- Job: carries the maker's name, type, serial number, mass and supply data of a welding robot, readable for the robot's whole life.
- Sits on: a flat, painted iron wall at the side of the robot's base, upright to within 1°.
- Free area, measured from the wall's rear edge: 4 to 98 mm forward, where an M8 earth screw's washer begins, and 30 to 150 mm above the floor.
- The wall behind must not be drilled.
- Load: none but wiping and the odd knock from a boot or a cable.
- Environment: welding spatter, grinding dust, oily cloths, 5 to 40 °C.
- Needed: 800 a year.

The plate has to outlast paint and solvents, so I use stainless steel 304, which needs no coating. It is 76 by 44 mm. That leaves 18 mm of the free 94 mm length to share between the rear edge and the earth screw, and the height takes eight lines of 3 mm letters with 2 mm between them.

As the wall can't be drilled, the plate is glued and has no holes. At 1 mm thick it stays flat while the adhesive sets and stands little proud of the wall. The corners are rounded to 2 mm, so a cloth or sleeve doesn't catch and lift them.

The outline is laser-cut from sheet, which needs no tool at 800 a year. Tumbling then takes off the burr. Neither step puts the data on the plate, and oily cloths would in time wipe off printed ones. So after tumbling, and before the plate is glued on, a laser engraves them about 0.1 mm deep, in the 3 mm letters above. The program leaves the letters out, as each plate has its own serial number.

CAD program (OpenSCAD, mm):

```openscad
// Type plate, lying flat: the origin is the middle of its glued back, x runs forward along the wall, y up and z out of it.

$fn = 96;

type_plate = [76, 44, 1];
corner_radius = 2;

module oblong(size, radius) {
    offset(r = radius)
        square([size.x - 2 * radius, size.y - 2 * radius], center = true);
}

// each plate's own data are laser-engraved in the top after tumbling
linear_extrude(height = type_plate.z)
    oblong(type_plate, corner_radius);
```
